A push button, 36.5 mm across, sits on top of a 2 mm deck and needs a part underneath that keeps it from being lifted out and passes its stroke to a switch. Measured down from the deck's underside on the button's axis, the button's 4.4 mm stem ends at 3.9 mm and takes an ST2.2 screw, whose head is 1.8 mm high. The switch's stem begins at 7.4 mm; it wants about 0.45 mm of idle gap and then 0.25 mm of travel. A 2.6 mm guide pin of the button, 10 mm off the axis, reaches 1 mm below the deck. Sound holes in the deck begin 14.5 mm from the axis. A press at the button's very edge must also work the switch, against a light return spring. We need 100,000 a year.

A plain washer on the stem would hold the button, but an edge press might only tilt it. I make the retainer a shallow cup, 28 mm across, whose rim bears against the deck's underside. Pressed at one edge, the button rocks on the far side of that rim, and the middle still goes down: 0.7 mm at 14 mm from the pivot is a tilt of 2.9°.

The rim stays 0.5 mm inside the sound holes, and the cup leaves the guide pin free. Its floor is 1.2 mm thick. With the screw's head below, that puts the head at 3.9 + 1.2 + 1.8 = 6.9 mm and leaves the 0.45 mm of idle gap.

A collar with a 4.5 mm socket, 1.4 mm deep, centres the stem. The part is moulded in ABS, with 0.8 mm radii at the roots of rim and collar.

The model, in OpenSCAD:

```openscad
/*
Button retainer. Pressed off centre, the button rocks on the far side of this rim, which bears under the deck.

Origin on the button's axis at the cup's underside, z up; the deck's underside lies at z = 5.12.
deck_z (the deck's top), main_z (the underside of the switch's board) and retainer_z (this origin) are heights above the ground.
*/

$fn = 96;

eps = 0.01;
wall = 2;
draft_least = 0.6;
root_r = 0.8;
small_clear = 2.4;
spigot_d = 4.4;
small_head_h = 1.83;
deck_z = 68;
rib_t = 1.2;
button_idle = 0.45;
retainer_d = 28;
board_t = 1.6;
main_z = 44;
tact_h = 13;
retainer_z = main_z + board_t + tact_h + button_idle + small_head_h;

r = retainer_d / 2;
top = deck_z - wall - retainer_z;
collar = rib_t + 1.4;
collar_r = (spigot_d + 2.6) / 2;
bore_r = (spigot_d + 0.1) / 2;
lead = 0.3;


// Rounds the hollow corners of a profile.
module blend(r) {
    offset(r = -r) offset(delta = r) children();
}


// The cup with its collar, from the axis outwards.
module cup_profile() {
    blend(root_r)
        polygon([
            [0, 0],
            [r - 0.08, 0],
            [r, top],
            [r - rib_t, top],
            [r - rib_t - 0.06, rib_t],
            [collar_r + (collar - rib_t) * tan(draft_least), rib_t],
            [collar_r, collar],
            [0, collar]
        ]);
}


// The screw's hole and the spigot's socket, with a lead-in at the collar's top.
module bore_profile() {
    polygon([
        [-1, -eps],
        [small_clear / 2, -eps],
        [small_clear / 2, rib_t],
        [bore_r, rib_t],
        [bore_r, collar - lead],
        [bore_r + lead + eps, collar + eps],
        [-1, collar + eps]
    ]);
}


module retainer() {
    rotate_extrude()
        difference() {
            cup_profile();
            bore_profile();
        }
}


retainer();
```
